We need a spring contact that joins a wet salt-water cell to a motor lead. The same piece serves both poles, so 200,000 a year.

It is pushed down by hand onto a plastic post in a wall 3.2 mm thick. Datum: the post's centre, at the height where the contact's underside works. The post is 2.6 mm wide, and its top is 0.3 mm below the datum. Over its uppermost 1.6 mm it narrows to 1 mm, to spread the contact as it goes on. On both flanks it has a ledge facing down, 0.8 mm deep and 5.6 mm below the datum. Beside it are pockets 1.2 mm wide and 1.15 mm from front to back, open at top and bottom.

The sheet to touch lies 2.35 mm below the datum. On the tighter pole it is bare from 3.9 to 8.6 mm in front of the post. The cell slides in from the front, and a ramp lifts the contact onto the sheet. Behind, a 0.5 mm lead is soldered on and gets tugged. Current is 12.5 mA, 18.5 at stall.

Brine and a spring together point to phosphor bronze, nickel plated. I use 0.2 mm strip, blanked in a progressive die and then formed on a multi-slide.

A saddle crosses the post, and two 1.1 mm legs drop into the pockets. Their hooks turn in under the ledges, with 0.3 mm to spare when the saddle is pushed home. In use the sheet pushes the finger up, so the ledges set the height.

The 1.8 mm wide finger slopes down at 26 degrees and touches 6.75 mm in front of the post. Its tip turns up 22 degrees, so the ramp can lift it. Over 6.2 mm free length its stiffness is 3 x 110,000 x 0.0012 / 6.2³ = 1.7 N/mm. The shape is drawn as it sits; the multi-slide bends the finger 5 degrees further. I expect about 0.5 N, to be tested.

The tail ends in an eye with a 1 mm hole for solder. Two wings close over the lead and are meant to take its pull. As drawn they don't: the lead leaves to the rear, past the eye, so a tug reaches the solder before the wings, which also stand 0.13 mm clear of the lead. Before the contact is made, eye and wings must change places, the eye's centre 1.6 mm and the wings' 4.6 mm behind the tail's bend, and the wings must close 0.3 mm lower, to bite into the lead's insulation.

CAD program (build123d, mm):

```python
"""Contact."""

from functools import cache
from math import cos, radians, sin
from build123d import *

FLOOR_T = 1.5
TRAY_WALL = 1.1
BED_RIB_H = 0.5
CATHODE_T = 0.4
FABRIC_T = 0.5
FABRIC_SQUEEZE = 0.15
ANODE_T = 0.5
BED_Z = FLOOR_T + TRAY_WALL + BED_RIB_H
FABRIC_Z = BED_Z + CATHODE_T
ANODE_Z = FABRIC_Z + FABRIC_T - FABRIC_SQUEEZE
LID_Z = ANODE_Z + ANODE_T
STRIP_T, STRIP_R, STRIP_W = 0.2, 0.4, 1.8
CLIP_W, CLIP_L, HOOK_ANGLE, HOOK_L = 1.1, 4.8, 90, 0.25
FINGER_START, FINGER_ANGLE, TIP_ANGLE, TIP_L = 1.7, 26, 22, 1.4
TAIL_START, TAIL_ANGLE, TAIL_L = 1.8, 10, 4.6
WING_Y, WING_W = 1.6, 1.4  # two wings on the tail close over the lead, between the bend and the eye
EYE_D, EYE_END, EYE_CORNER, EYE_HOLE = 2.8, 1.2, 0.3, 1.0
CLIP_Z = 6.7
FINGER_L = (CLIP_Z - LID_Z - (2 * STRIP_R + STRIP_T) * (1 - cos(radians(FINGER_ANGLE)))) / sin(radians(FINGER_ANGLE))
FINGER_PATH = [(FINGER_START, FINGER_ANGLE), (FINGER_L, -FINGER_ANGLE - TIP_ANGLE), (TIP_L, 0)]
TAIL_PATH = [(TAIL_START, TAIL_ANGLE), (TAIL_L, 0)]
CLIP_PATH = [(STRIP_W / 2, 90), (CLIP_L, HOOK_ANGLE), (HOOK_L, 0)]
WING_PATH = [(STRIP_W / 2, -90), (STRIP_T, -135), (0.5, 0)]


def strip(plane, side, moves, width):
    """Bent strip from the middle of the saddle toward that side: each move is a straight length, then a bend downward in degrees."""
    at, way = Vector(0, STRIP_T / 2), Vector(side, 0)
    with BuildPart() as part:
        with BuildSketch(plane):
            with BuildLine() as path:
                for length, angle in moves:
                    at = Line(at, at + way * length) @ 1
                    if angle:
                        bend = JernArc(at, way, STRIP_R + STRIP_T / 2, -side * angle)
                        at, way = bend @ 1, bend % 1
            trace(path.line, STRIP_T)
        extrude(amount=width / 2, both=True)
    return part.part


def tail_plane(along):
    """The top face of a contact's tail, so far behind its bend."""
    return Plane(Pos(0, TAIL_START, -STRIP_R) * Rot(-TAIL_ANGLE, 0, 0) * Pos(0, along, STRIP_R + STRIP_T))


@cache
def make_contact():
    with BuildPart() as part:
        add(strip(Plane.YZ, -1, FINGER_PATH, STRIP_W))
        add(strip(Plane.YZ, 1, TAIL_PATH, STRIP_W))
        for s in (-1, 1):
            add(strip(Plane.XZ, s, CLIP_PATH, CLIP_W))
            add(tail_plane(WING_Y).offset(-STRIP_T).location * strip(Plane.XZ, s, WING_PATH, WING_W))
        with BuildSketch(tail_plane(TAIL_L)) as eye:
            Rectangle(EYE_D, EYE_D)
            fillet(eye.vertices().group_by(Axis.Y)[0], EYE_CORNER)
            fillet(eye.vertices().group_by(Axis.Y)[-1], EYE_END)
        extrude(amount=-STRIP_T)
        with Locations(tail_plane(TAIL_L)):
            Hole(EYE_HOLE / 2, STRIP_T)
    return part.part


result = make_contact()
```
